This part carries one pair of wheels on the trolley of a hand-pushed jib crane, one wheel on each side of two 5 mm steel plates that are welded back to back and have a 22 mm reamed hole through both. Counted from the plane where the plates meet, each wheel's sealed 6302 ball bearing (15 × 42 × 13 mm, inner ring 23.6 mm outside) is centred 14.5 mm out, its nylon tyre is 17 mm wide on the same centre and must not rub on the plate, and the walls of the enclosed track stand 27.75 mm out. Each wheel carries 780 N at walking pace in dusty indoor shops, the wheels must come off for replacement, and 1,600 of these parts are needed a year.

Both wheels need a firm seat, square to the plates and equally far from their joint. One turned C45 part does this, pressed through both plates so that it cannot work loose or turn.

- **Press seat:** 22.05 mm in the 22 mm hole. It is 16 mm long, so its ends form shoulders 8 mm from the middle. They touch only the bearings' inner rings and hold the tyres 1 mm off the plates.
- **Head:** 26 mm across and 2 mm thick. It stops against the front plate, which centres the axle when it is pressed in. It ends 1 mm short of the bearing, so it cannot rub on the seal.
- **Journals:** 15 mm, to suit the bearings. Bending at the shoulder is 780 × 6.5 / 331 = 15 MPa, so strength doesn't govern.
- **Ends:** a 14.3 × 1.1 mm groove outside each bearing takes a standard circlip, so the wheels come off. The bending load doesn't reach it. At 48 mm overall, the axle clears each track wall by 3.75 mm.

The axle is zinc plated, with its seats masked to keep their fits.

The part in FreeCAD (millimetres):

```python
"""Axle."""

import FreeCAD as App
import Part
from FreeCAD import Vector

EDGE = 1  # twice the chamfer of the turned ends; also the radial depth of the ring that cuts each groove
PLATE_T = 5
AXLE_D = 15
WHEEL_BEARING_W = 13
AXLE_HOLE, AXLE_GRIP, AXLE_SHOULDER, AXLE_L = 22, 0.05, 8, 48  # pressed through both plates
AXLE_HEAD_D, AXLE_HEAD_T = 26, 2  # seats on the front plate
CLIP_GROOVE_D, CLIP_GROOVE_W = 14.3, 1.1  # DIN 471 for a shaft of 15
CLIP_Y = AXLE_SHOULDER + WHEEL_BEARING_W


def turned(radius, length):
    """A cylinder centred on the origin, with both ends chamfered."""
    cylinder = Part.makeCylinder(radius, length, Vector(0, 0, -length / 2))
    ends = [e for e in cylinder.Edges if isinstance(e.Curve, Part.Circle)]
    return cylinder.makeChamfer(EDGE / 2, ends)


shoulder = turned((AXLE_HOLE + AXLE_GRIP) / 2, 2 * AXLE_SHOULDER)
head = Part.makeCylinder(AXLE_HEAD_D / 2, AXLE_HEAD_T, Vector(0, 0, PLATE_T))
shaft = turned(AXLE_D / 2, AXLE_L)
axle = shoulder.fuse(head).fuse(shaft).removeSplitter()

for z in (-CLIP_Y - CLIP_GROOVE_W, CLIP_Y):
    groove = Part.makeCylinder(CLIP_GROOVE_D / 2 + EDGE, CLIP_GROOVE_W, Vector(0, 0, z))
    groove = groove.cut(Part.makeCylinder(CLIP_GROOVE_D / 2, CLIP_GROOVE_W, Vector(0, 0, z)))
    axle = axle.cut(groove)

result = axle
Part.show(result)
```
